The lid closes a delivery drone's cargo box and completes the top of the body. The box is lifted out by a handle in this lid.

Datum: y = 0 at the front edge of the body's opening, x = 0 on the centreline, z = 0 on the body's axis.

- The opening runs from y = 0 to 257; its side edges lie at z = 60.
- The outside continues the body: |x/w|^2.2 + |z/h|^2.2 = 1. At y = 21, w = 147 and h = 110 mm; at y = 257, 134 and 103 mm, on a smooth curve.
- Two ribs, 208 mm wide and 4 mm thick, are fitted underneath at y = 5.6 and 251.4. They hold the box.
- The handle is 140 mm wide, 62 mm long and 14 mm thick, with a 16 mm bar. It pivots at y = 128.5, z = 88, stows forward and needs finger room.
- The lid carries cargo and box between handle and ribs: 45 N.
- Outdoors, sun and rain. 150 a year.

The lid has to match a double-curved body and pass 45 N from the handle's trough to two ribs. I form it from 1.5 mm polycarbonate over a plug. At 150 a year a plug is a cheap tool, and the sheet is tough enough for daily handling. The lid is widest at its lower edges, so it lifts straight off the plug. Paint protects it from the sun.

It stops 0.8 mm short of the opening on every side, so it runs from y = 0.8 to 256.2 with its side edges at z = 60.8.

The handle's recess is routed after forming. It is a U that leaves 1 mm at the handle's front and sides and 7.5 mm behind its bar, with a 44 mm wide notch there for fingers. The sheet inside the U stays joined at the rear, which keeps the opening small. The handle's trough and the ribs are bonded underneath.

The part in FreeCAD (millimetres):

```python
"""Cargo lid. The front edge of the opening, y = 0 in the brief, lies at y = 36 here; x and z are the same."""

import math

import FreeCAD as App
import Part
from FreeCAD import Vector

SEAM = 0.8  # gap round a hatch
THIN_PLATE = 1.5
POD_HALF_WIDTH, POD_HALF_HEIGHT = 147, 110
NOSE_Y, WIDEST_Y = -553, 57
POD_END_Y = 615
POD_FULLNESS = 2.2  # 2 would be an ellipse
PLAN_CURVE = ((1.85, 1.87), (2.3, 1.6))  # exponents of the fore body and of the aft body
SIDE_CURVE = ((1.85, 2.3), (2.6, 1.7))
SHELL = 1.5
LID_Z = 60
BAY = (205, 250, 125)
BAY_FRONT_Y = 36
BAY_PLAY_Y = 2
BAY_REAR_Y = BAY_FRONT_Y + BAY[1] + 2 * (THIN_PLATE + BAY_PLAY_Y)
BAY_Y = (BAY_FRONT_Y + BAY_REAR_Y) / 2
HANDLE_W, HANDLE_H, HANDLE_BAR, HANDLE_T, HANDLE_R = 140, 62, 16, 14, 24
WELL_PLAY = 1
WELL_SWING = 7.5
WELL_FINGERS = (44, 16)
CARGO_PIVOT = (BAY_Y, 88)


def between(a, b, share):
    return a + (b - a) * share


def region(x=(-2000, 2000), y=(-2000, 2000), z=(-2000, 2000)):
    """A block between the given limits."""
    return Part.makeBox(x[1] - x[0], y[1] - y[0], z[1] - z[0], Vector(x[0], y[0], z[0]))


def pod_line(half, curve, wall):
    """The pod's plan or side outline as (y, distance from the axis), moved inward by a wall."""
    line = []
    for k in range(401):
        share = abs(math.cos(math.pi * k / 400))
        (along, out), end = (curve[0], NOSE_Y) if k < 200 else (curve[1], POD_END_Y)
        line.append((between(WIDEST_Y, end, share), half * max(1 - share ** along, 0) ** (1 / out)))
    steps = [(line[max(k - 1, 0)], line[min(k + 1, 400)]) for k in range(401)]
    return [(y + wall * (b[1] - a[1]) / math.dist(a, b), r - wall * (b[0] - a[0]) / math.dist(a, b)) for (y, r), (a, b) in zip(line, steps)]


def pod_halves(y, wall=0):
    """Half width and half height of the pod at a station."""
    sizes = []
    for line in (pod_line(POD_HALF_WIDTH, PLAN_CURVE, wall), pod_line(POD_HALF_HEIGHT, SIDE_CURVE, wall)):
        k = min(max(sum(point[0] < y for point in line), 1), len(line) - 1)
        sizes.append(between(line[k - 1][1], line[k][1], (y - line[k - 1][0]) / (line[k][0] - line[k - 1][0])))
    return sizes


def pod_ring(y, wall=0):
    """The pod's outline at a station, as one closed curve."""
    width, height = pod_halves(y, wall)
    points = []
    for k in range(32):
        side, up = math.sin(math.pi * k / 16), -math.cos(math.pi * k / 16)
        reach = (abs(side) ** POD_FULLNESS + abs(up) ** POD_FULLNESS) ** (-1 / POD_FULLNESS)
        points.append(Vector(width * reach * side, y, height * reach * up))
    curve = Part.BSplineCurve()
    curve.interpolate(Points=points, PeriodicFlag=True, Parameters=[float(k) for k in range(33)])
    return Part.Wire([curve.toShape()])


def pod(wall=0):
    """The pod's body; with a wall, the room inside it."""
    first, last = NOSE_Y + wall + 0.05, POD_END_Y - wall - 0.3
    stations = [between(first, last, (1 - math.cos(math.pi * k / 40)) / 2) for k in range(41)]
    return Part.makeLoft([pod_ring(y, wall) for y in stations], True, False, False, 8)


def shell(where):
    """The part of the pod's skin that lies in a region."""
    return pod().common(where).cut(pod(SHELL))


def rounded_face(corners):
    """A face with square corners, each given as (x, y, radius)."""
    edges = []
    ends = []
    for k, (x, y, radius) in enumerate(corners):
        corner = Vector(x, y, 0)
        before = Vector(*corners[k - 1][:2], 0) - corner
        after = Vector(*corners[(k + 1) % len(corners)][:2], 0) - corner
        before.normalize()
        after.normalize()
        start, end = corner + before * radius, corner + after * radius
        middle = corner + (before + after) * (radius * (1 - math.sqrt(0.5)))
        ends.append((start, middle, end, radius))
    for k, (start, middle, end, radius) in enumerate(ends):
        if radius:
            edges.append(Part.Arc(start, middle, end).toShape())
        edges.append(Part.LineSegment(end, ends[(k + 1) % len(ends)][0]).toShape())
    return Part.Face(Part.Wire(edges))


def handle_plan(pivot_y):
    """The recess in which a handle lies, with room for fingers behind its bar."""
    back, front = HANDLE_T / 2 + 0.3, HANDLE_H + WELL_PLAY
    outer_x = HANDLE_W / 2 + WELL_PLAY
    inner_x = HANDLE_W / 2 - HANDLE_BAR - WELL_PLAY
    fingers_x = WELL_FINGERS[0] / 2
    bar_y = pivot_y - HANDLE_H + HANDLE_BAR
    right = [
        (outer_x, pivot_y - front, HANDLE_R + WELL_PLAY),
        (outer_x, pivot_y + back, 1.6),
        (inner_x, pivot_y + back, 1.6),
        (inner_x, bar_y + WELL_SWING, HANDLE_R - HANDLE_BAR - WELL_PLAY),
        (fingers_x, bar_y + WELL_SWING, 0),
        (fingers_x, bar_y + WELL_FINGERS[1], 6),
    ]
    left = [(-x, y, radius) for x, y, radius in reversed(right)]
    return rounded_face(right + left)


lid = shell(region(y=(BAY_FRONT_Y + SEAM, BAY_REAR_Y - SEAM), z=(LID_Z + SEAM, 200)))
lid = lid.cut(handle_plan(CARGO_PIVOT[0]).extrude(Vector(0, 0, 200)))

result = lid
Part.show(result)
```
